Once a transformer's coil is in its iron core, a gap remains on each long side between the coil and the core's paper-lined outer leg. Something must fill it so that the coil can't shift or hum.

The gap is 2 mm on a normal coil, but can be anywhere from 1 to 3 mm. It is 82 mm long, open at both ends, and 66.1 mm high. The coil's face is covered in thin glass cloth. Behind the cloth, the winding and the tape at its ends fill the middle 62 mm of the height, and hard plastic rims lie above and below it.

The filler goes in from one end after the coil is in place, and must not cut the cloth or the paper. It is then varnished in and lives at up to 120 °C. Two per transformer.

A flat strip of aramid board does this. It insulates, stands 120 °C and soaks up varnish, which then locks it in place. A steel-rule die cuts it, and the same die cuts board of other thicknesses for tight or slack coils. The normal strip is 2 mm thick.

It is 60 mm wide, so it presses on the winding and passes between the hard rims, which would otherwise take the pressure. Its 80 mm length ends 1 mm inside the core at each end.

The strip has to be driven in against friction. Over its first 25 mm it tapers to a nose 10 mm wide, which finds the gap easily and spreads the cloth and paper gradually. All corners are rounded to 3 mm so that none can catch and tear.

The part in OpenSCAD (millimetres):

```openscad
// Packing strip. Driven nose first between the coil and an outer leg's liner

$fn = 96;

PACKING_L = 80;
PACKING_W = 60;
PACKING_T = 2;  // 1 to 3 thick to suit the coil; only 2 is drawn
PACKING_R = 3;
PACKING_NOSE = [25, 10];  // length of its taper, width at the tip

module outline() {
    taper = PACKING_NOSE[0];
    tip = PACKING_NOSE[1];
    offset(r = PACKING_R)
        offset(delta = -PACKING_R)
            polygon([
                [PACKING_L / 2, PACKING_W / 2],
                [taper - PACKING_L / 2, PACKING_W / 2],
                [-PACKING_L / 2, tip / 2],
                [-PACKING_L / 2, -tip / 2],
                [taper - PACKING_L / 2, -PACKING_W / 2],
                [PACKING_L / 2, -PACKING_W / 2]
            ]);
}

module strip() {
    linear_extrude(height = PACKING_T)
        outline();
}

strip();
```
